Two rotary lip seals keep sea water out of an underwater vehicle's propeller drive. They sit in one bore, and something must hold them apart so that grease can be packed between them.

- Seals: 16 × 28 × 7 mm, with rubber cases.
- Housing bore: 28 mm across and 22 mm deep. The spigot of the plate that closes it takes up 2 mm, so at most 20 mm is available for the seals and this part.
- Shaft: 16 mm, hard-chromed, up to 1,200 rpm. Nothing but the seal lips may touch it.
- At 30 m depth, 0.3 MPa pushes the outer seal inward.
- It must come out again when the seals are changed, without scoring the bore.
- Grease and, in time, some salt water.
- Three a year.

The outer seal leans on this ring with the whole pressure of the water: π/4 × (28² − 16²) × 0.3 = 124 N. On the ring's flat face of 201 mm², inside the chamfer, that is 0.6 MPa, so a plastic will do. Acetal does not corrode, takes no harm from grease and cannot score an aluminium or steel bore.

It is turned from bar, and the parted face is skimmed so that both ends are flat and the seals stand square.

The length is 5.5 mm. With two 7 mm seals the stack is 19.5 mm, within the 20 mm allowed. Each seal may be 0.2 mm over its width, and the stack is then 19.9 mm at most, so the closing plate still comes down on its seat. A 6 mm ring would fill the depth with nothing to spare, and such seals would hold the plate up to 0.4 mm off. The bore is 22 mm, 3 mm clear of the shaft all round, and that gap holds about 1 cm³ of grease. The outside is 27.8 mm, loose in the 28 mm bore, so the ring slides in and can be hooked out. Small chamfers on the outer edges help it start.

The model, in CadQuery:

```python
"""Grease ring. The room that it keeps between the lip seals is packed with grease."""

import cadquery as cq

THROAT_D = 22
GREASE_RING_D, GREASE_RING_L = 27.8, 5.5  # leaves room for two seals that are each 0.2 over their width

ring = (
    cq.Workplane("XY")
    .circle(GREASE_RING_D / 2)
    .extrude(GREASE_RING_L)
    .faces("<Z or >Z")
    .edges()
    .chamfer(0.3)
    .cut(cq.Workplane("XY").circle(THROAT_D / 2).extrude(GREASE_RING_L))
)

result = ring
```
